The chest of a reception robot carries a black shield, which stops short of the shoulder. This part continues the black over the left shoulder to the seam with the back. Measure x from the midline, y rearward from the neck's axis and z from the floor.

- Chest skin, half width: 186 mm at z 1262; 177 at 1292; 152 at 1310; 100 at 1322. It dips toward the front, so its forward depth on the midline is 125 mm at z 1262; 96 at 1289; 68 at 1303; 47 at 1315.
- The shield is 3 mm thick on a 0.2 mm bond. It ends on the plane through y −143, z 856 and y −48, z 1322.
- A collar covers an ellipse of half axes 94 (x) and 112 mm (y), and sits 3.4 mm above the skin.
- A trim strap, x 144 to 166, is bonded across the joint with the shield.
- The back cover comes off at y = 0, so nothing may cross it.
- 100 a year, painted, indoors.

Most of the edges follow from the neighbours; what remains is how to make a small piece that curves both ways and must meet them closely. I print it in resin, which needs no mould and takes paint well.

- At 3 mm on a 0.2 mm bond it lies flush with the shield, so the strap and the collar sit on one level surface.
- It starts 0.3 mm behind the shield's end plane. The strap bridges that joint.
- Its inner edge runs 5 mm inside the collar's outline and is hidden there.
- It stops 0.4 mm ahead of the seam, so the back cover comes away freely.
- The lower edge is a level cut at z 1266, on the side of the shoulder.

The panel is bonded to the chest skin and has no fastenings of its own.

The model, in FreeCAD:

```python
"""Left shoulder panel. Carries the shield's black over the shoulder."""

import math

import FreeCAD as App
import Part
from FreeCAD import Vector

SKINS = {
    "torso": [(760, -131, 131, -136, 126, 2.8, 2.2, 0), (856, -131, 131, -137, 126, 2.8, 2.2, 0), (882, -138, 138, -157, 128, 3, 2.2, 0),
              (915, -154, 154, -171, 131, 3.6, 2.2, 0), (960, -176, 176, -171, 135, 5, 2.2, 0), (1025, -187, 187, -162, 139, 7, 2.3, 0),
              (1120, -188, 188, -152, 140, 7.5, 2.3, 0), (1215, -188, 188, -140, 133, 7.5, 2.3, 0), (1262, -186, 186, -125, 118, 7, 2.3, 0),
              (1292, -177, 177, -96, 96, 6, 2.3, 3), (1310, -152, 152, -68, 73, 4, 2.2, 7), (1322, -100, 100, -47, 56, 2.6, 2.1, 7),
              (1338, -30, 30, -18, 22, 2, 2, 0)],
}
RING_STEP = {"torso": 16}
GLUE = 0.2
SEAM = 0.8  # between the halves of a formed shell
SHIELD_EDGE = (-143, 856), (-48, 1322)  # the black shield ends on the plane through these (y, z)
SHIELD_T = 3
SHOULDER_PANEL_Z = 1266
COLLAR_A = 94
COLLAR_FRONT = 112


def sin(a):
    return math.sin(math.radians(a))


def cos(a):
    return math.cos(math.radians(a))


def row_curve(name):
    """Distance along a skin's rows, and slopes for curves through them that never overshoot."""
    rows = SKINS[name]
    steps = [math.hypot(b[0] - a[0], max(abs(v - u) for u, v in zip(a[1:5], b[1:5]))) for a, b in zip(rows, rows[1:])]
    rates = [[(v - u) / h for u, v in zip(a, b)] for a, b, h in zip(rows, rows[1:], steps)]
    slopes = [rates[0], *([2 * p * q / (p + q) if p * q > 0 else 0 for p, q in zip(a, b)] for a, b in zip(rates, rates[1:])), rates[-1]]
    run = [0]
    for step in steps:
        run.append(run[-1] + step)
    return run, slopes


ROW_CURVES = {name: row_curve(name) for name in SKINS}


def skin_point(name, s, bearing):
    """The skin at distance s along its rows; bearing 0 is the front, 90 the left side."""
    rows, (run, slopes) = SKINS[name], ROW_CURVES[name]
    k = min(max(sum(r <= s for r in run) - 1, 0), len(rows) - 2)
    h = run[k + 1] - run[k]
    t = (s - run[k]) / h
    z, x0, x1, y0, y1, p, q, dip = [(1 + 2 * t) * (1 - t) ** 2 * a + t * (1 - t) ** 2 * h * m + t * t * (3 - 2 * t) * b + t * t * (t - 1) * h * n
                                     for a, b, m, n in zip(rows[k], rows[k + 1], slopes[k], slopes[k + 1])]
    u, v, r = sin(bearing), -cos(bearing), 1.2
    for _ in range(8):
        a, b = abs(r * u) ** p, abs(r * v) ** q
        r -= r * (a + b - 1) / (p * a + q * b)
    z -= dip * min(v, 0) ** 2
    return Vector((x0 + x1) / 2 + r * u * (x1 - x0) / 2, r * v * (y1 if v > 0 else -y0), z)


def skin_net(name):
    """Rings of points and outward normals, at even steps."""
    length = ROW_CURVES[name][0][-1]
    count, around = round(length / RING_STEP[name]), 64
    net = []
    for s in (length * i / count for i in range(count + 1)):
        net.append([])
        for b in (180 + 360 * (j + 0.5) / around for j in range(around)):
            along = skin_point(name, min(s + 3, length), b) - skin_point(name, max(s - 3, 0), b)
            across = skin_point(name, s, b + 1) - skin_point(name, s, b - 1)
            net[-1].append((skin_point(name, s, b), across.cross(along).normalize()))
    return net


def lofted(name, out=0):
    """The solid inside a skin, its surface moved outward by out."""
    net, wires = skin_net(name), []
    for ring in net:
        points = [p + n * out for p, n in ring]
        if ring is net[0] or ring is net[-1]:  # the end rings stay flat
            level = sum(q.z for q in points) / len(points)
            points = [Vector(p.x, p.y, level) for p in points]
        curve = Part.BSplineCurve()
        curve.interpolate(Points=points, PeriodicFlag=True, Parameters=[float(i) for i in range(len(points) + 1)])
        wires.append(Part.Wire([curve.toShape()]))
    return Part.makeLoft(wires, True, False, False, 8)


def block(x0, x1, y0, y1, z0, z1):
    return Part.makeBox(abs(x1 - x0), abs(y1 - y0), abs(z1 - z0), Vector(min(x0, x1), min(y0, y1), min(z0, z1)))


def layer(skin, inner, outer, region):
    """What lies between two offsets of a skin, inside a region."""
    return lofted(skin, outer).common(region).cut(lofted(skin, inner)).removeSplitter()


SHIELD_LEAN = math.degrees(math.atan2(SHIELD_EDGE[1][0] - SHIELD_EDGE[0][0], SHIELD_EDGE[1][1] - SHIELD_EDGE[0][1]))
SHIELD_AT = App.Placement(Vector(0, *SHIELD_EDGE[0]), App.Rotation(Vector(1, 0, 0), -SHIELD_LEAN))

region = block(72, 250, -200, -SEAM / 2, SHOULDER_PANEL_Z, 1400)
region = region.common(block(0, 400, 0.3, 200, 0, 600).transformed(SHIELD_AT.toMatrix()))
# it ends under the collar's edge
collar = Part.Ellipse(Vector(0, -(COLLAR_FRONT - 5), SHOULDER_PANEL_Z), Vector(COLLAR_A - 5, 0, SHOULDER_PANEL_Z), Vector(0, 0, SHOULDER_PANEL_Z))
region = region.cut(Part.Face(Part.Wire([collar.toShape()])).extrude(Vector(0, 0, 150)))

result = layer("torso", GLUE, GLUE + SHIELD_T, region)
Part.show(result)
```
